Two magnetic tape sensors and one tag reader must hang under the chassis plate of an automatic vehicle, with their backs level and 70 mm below the plate's underside. The plate offers two M5 threads 90 mm apart, and the sensor's centre line runs parallel to theirs, 44 mm to one side; each sensor is 40 mm wide, up to 170 long, 20 thick and 0.25 kg, with two M4 threads 90 mm apart on that centre line in its back. One design should serve all three places, which makes 450 a year, in floor dust and the shaking of a vehicle that crosses 5 mm sills.

The load is a quarter of a kilogram, so 2 mm galvanised sheet, laser-cut and bent twice, is enough and needs no coating afterwards.

The section is a Z. Its web stands midway between the two screw lines, 22 mm from each. The upper foot goes one way and the lower foot the other, so nothing lies under the M5 screws and a key reaches them straight from below. The sensor is screwed to the lower foot first, on the bench, with screws from above.

The bracket is 120 mm wide, which leaves 15 mm from each hole's centre to the edge. Upper holes are 5.5 mm and lower ones 4.5 mm. Both bends have a 2 mm inside radius. Turned end for end, the same piece serves front and rear.

CAD program (OpenSCAD, mm):

```openscad
// Tape bracket.

$fn = 96;

SHEET = 2;
BEND_R = 2;
CLEAR_4 = 4.5;
CLEAR_5 = 5.5;
BASE_Z = 125;
TAPE_Z = 35;
TAPE = [40, 170, 20];
TAPE_BRACKET_W = 120;
TAPE_SCREWS = 90;
TAPE_LEG = 22;
SENSOR_HOLES = [for (s = [-1, 1]) [0, s * TAPE_SCREWS / 2]];
TAPE_DROP = BASE_Z - TAPE_Z - TAPE[2];
eps = 0.01;

function arc(centre, r, from, to, steps = $fn / 4) =
    [for (i = [0 : steps])
        let (a = from + (to - from) * i / steps)
        centre + r * [cos(a), sin(a)]];

// The section of the bent sheet, x across and y up.
module strip() {
    outer_r = BEND_R + SHEET;
    mid_r = BEND_R + SHEET / 2;
    top_bend = [mid_r, -outer_r];
    low_bend = [-mid_r, outer_r - TAPE_DROP];

    polygon(concat(
        [[TAPE_LEG + 10, 0]],
        arc(top_bend, outer_r, 90, 180),
        arc(low_bend, BEND_R, 0, -90),
        [[-TAPE_LEG - 20, SHEET - TAPE_DROP], [-TAPE_LEG - 20, -TAPE_DROP]],
        arc(low_bend, outer_r, -90, 0),
        arc(top_bend, BEND_R, 180, 90),
        [[TAPE_LEG + 10, -SHEET]]
    ));
}

module holes(points, diameter) {
    for (p = points)
        translate([p[0], p[1], -TAPE_DROP - eps])
            cylinder(d = diameter, h = TAPE_DROP + 2 * eps);
}

module bracket() {
    difference() {
        rotate([90, 0, 0])
            linear_extrude(height = TAPE_BRACKET_W, center = true)
                strip();
        holes([for (p = SENSOR_HOLES) [TAPE_LEG, p[1]]], CLEAR_5);
        holes([for (p = SENSOR_HOLES) [-TAPE_LEG, p[1]]], CLEAR_4);
    }
}

bracket();
```
